The planet carrier in the first stage of a small gearhead has a plate at each end of its three planets. Design one plate that serves at both ends; 4,000 are needed a year.

- Three hardened 4 mm m6 pins, 15 mm from the axis and 120 degrees apart, are held by both plates.
- Three posts stand midway between the pins on the same circle. Their 4.02 mm shanks, 3 mm long, are pressed into the front plate and set the distance between the plates.
- Thrust washers of 10 mm diameter round each pin run against the inner faces.
- The front plate is pressed on a 16.05 mm spigot, 3 mm long, and passes on all the torque: 4.8 N m at peak, reversing.
- A sun gear 13 mm over its tips passes through the rear plate.
- The rear plate turns in a 42 mm bore. Speed 600 rpm, in grease.

At peak each pin carries 4.8 N m / (3 x 15 mm) = 107 N. The rear plate only ties the pins' far ends together, so the front one takes it all: 107 / (4 x 3.5) = 8 MPa in the hole, or about 90 MPa at its edge with the pin's 6.3 mm lever. Plain C45 is strong enough for that without hardening. The washers take the rubbing.

The plate is a turned disc, 40 mm across and 3.5 mm thick. That diameter just backs the washers, which reach 20 mm from the axis, and leaves 1 mm all round in the 42 mm bore. The 16 mm H7 bore grips the spigot in front, and the 13 mm sun passes through the same bore at the rear, so one part does both jobs.

All six holes are 3.98 mm and are drilled and reamed in one set-up, because their spacing decides how evenly the planets share the load. The pins press in with 0.02 to 0.03 mm of overlap. Countersinks on the inner face only guide pins and posts as they are pressed. In the rear plate the three post holes stay empty, a small price for having a single part.

CAD program (OpenSCAD, mm):

```openscad
// Carrier plate.

$fn = 96;
eps = 0.01;

EDGE_BREAK = 0.3;
MODULE = 0.5;
PLANETS = 3;
INPUT_SUN_TEETH = 24;
INPUT_PLANET_TEETH = 36;
INPUT_ORBIT = MODULE * (INPUT_SUN_TEETH + INPUT_PLANET_TEETH) / 2;
PIN_HOLE = 3.98;
CARRIER_D = 40;
CARRIER_T = 3.5;
CARRIER_BORE = 16;

PLANET_ANGLES = [for (k = [0 : PLANETS - 1]) 90 + k * 360 / PLANETS];
CARRIER_POST_ANGLES = [for (a = PLANET_ANGLES) a + 180 / PLANETS];

PIN_MOUTH = PIN_HOLE + 2 * EDGE_BREAK;

// A round contour with both edges broken; a negative edge makes it a bore's.
function plain(d, z0, z1, edge = EDGE_BREAK) = [
    [d / 2 - edge, z0],
    [d / 2, z0 + abs(edge)],
    [d / 2, z1 - abs(edge)],
    [d / 2 - edge, z1]
];

function reversed(points) = [for (i = [len(points) - 1 : -1 : 0]) points[i]];

// A 90 degree cone that is d across at z = 0, with its point below.
module countersink(d) {
    translate([0, 0, -d / 2])
        cylinder(h = d / 2 + eps, r1 = 0, r2 = d / 2 + eps);
}

module pin_hole() {
    translate([0, 0, -eps])
        cylinder(h = CARRIER_T + 2 * eps, d = PIN_HOLE);
    translate([0, 0, CARRIER_T])
        countersink(PIN_MOUTH);
}

difference() {
    rotate_extrude()
        polygon(concat(
            plain(CARRIER_D, 0, CARRIER_T),
            reversed(plain(CARRIER_BORE, 0, CARRIER_T, -EDGE_BREAK))
        ));

    for (a = concat(PLANET_ANGLES, CARRIER_POST_ANGLES))
        rotate([0, 0, a])
            translate([INPUT_ORBIT, 0, 0])
                pin_hole();
}
```
